- Shade of a reading lamp: throws the light down, hides the bulb from the side and lets heat out at the top.
- Datum: the centre of a wire hoop that carries the shade, on the lamp's axis. The hoop is 3 mm wire on a 31 mm radius.
- Three spokes come up from below and lie against the hoop's outer side, reaching 36.7 mm from the axis. Attach to the hoop without disturbing them.
- Bulb: 40 W, 32 mm across, upright on the axis, from 105.4 mm to 3.4 mm below the datum. It needs at least 10 mm of air round its glass.
- No more than 285 mm across, to keep the lamp's length in bounds.
- It hangs at the end of a long arm, so every gram counts against tipping.
- Dark aged metal outside; the lower edge is handled and must not cut.
- Quantity: 3,000 a year.

A round, thin, light cone at 3,000 a year suits metal spinning: a mandrel is the main tool, and 0.5 mm steel (DC01) keeps the shade near 0.25 kg.

It is 109 mm high. The lower edge ends 1.5 mm below the bulb's foot, so the bulb is hidden from the side. The cone opens from 76 mm at the top to 229 mm below, which spreads the light and keeps the metal more than 20 mm from the glass. The inside is painted white to throw the light down.

The top is a narrow flat ring round a vent 58 mm across, where the heat leaves. The flat also gives the spinning lathe's tailstock something to press on. The vent's edge is rolled half a turn round the hoop, over the top, down the inner side and under. The outer side stays free for the spokes, and no screws or welds mark the show face.

The lower rim is turned in on a 1.8 mm radius. That stiffens the thin sheet and points its cut edge inward, away from a hand on the outside. Fingers under the rim still meet it: its outer corner is the lowest point of the shade, and left square it could cut. So both corners of the cut edge are deburred and rounded to 0.2 mm, after trimming and before the rim is turned in. That leaves a flat of only 0.1 mm between them on the 0.5 mm sheet.

CAD program (CadQuery, mm):

```python
"""Shade. The origin is on the axis at the lower edge, z up; the brief's datum, the hoop's centre, is at z = 107."""

from math import atan2, cos, degrees, radians, sin
import cadquery as cq

SHADE_D = 229
SHADE_TOP = 76
SHADE_H = 109
BEAD_R = 1.8
SHADE_T, BEAD_END = 0.5, 75
EDGE_R = 0.2  # both corners of the rim's cut edge, rounded before the rim is turned in
HOOP_R = 31
WIRE_D = 3
SLOPE = degrees(atan2(SHADE_H - 2 * BEAD_R, (SHADE_D - SHADE_TOP) / 2))


def shade_line(inset=0):
    """Points of the shade's outside from the rolled vent to the turned-in rim, or of a line inset from it."""
    r, curl = BEAD_R - inset, WIRE_D / 2 + SHADE_T - inset
    top = SHADE_H - inset

    def bead(x, z, angle):
        return (x + r * cos(radians(angle)), z + r * sin(radians(angle)))

    knee = (SHADE_TOP / 2 - BEAD_R, SHADE_H - BEAD_R)
    rim = (SHADE_D / 2 - BEAD_R, BEAD_R)
    return [
        (HOOP_R, top - 2 * curl),
        (HOOP_R - curl, top - curl),
        (HOOP_R, top),
        (knee[0], top),
        bead(*knee, 90 - SLOPE / 2),
        bead(*knee, 90 - SLOPE),
        bead(*rim, 90 - SLOPE),
        bead(*rim, (90 - SLOPE - BEAD_END) / 2),
        bead(*rim, -BEAD_END),
    ]


outside, inside = shade_line(), shade_line(SHADE_T)
shade = (
    cq.Workplane("XZ")
    .moveTo(*outside[0])
    .threePointArc(outside[1], outside[2])
    .lineTo(*outside[3])
    .threePointArc(outside[4], outside[5])
    .lineTo(*outside[6])
    .threePointArc(outside[7], outside[8])
    .lineTo(*inside[8])
    .threePointArc(inside[7], inside[6])
    .lineTo(*inside[5])
    .threePointArc(inside[4], inside[3])
    .lineTo(*inside[2])
    .threePointArc(inside[1], inside[0])
    .close()
    .revolve(360, (0, 0, 0), (0, 1, 0))
)

# The cut edge is the lowest face
shade = shade.faces("<Z").edges("%CIRCLE").fillet(EDGE_R)

result = shade
```
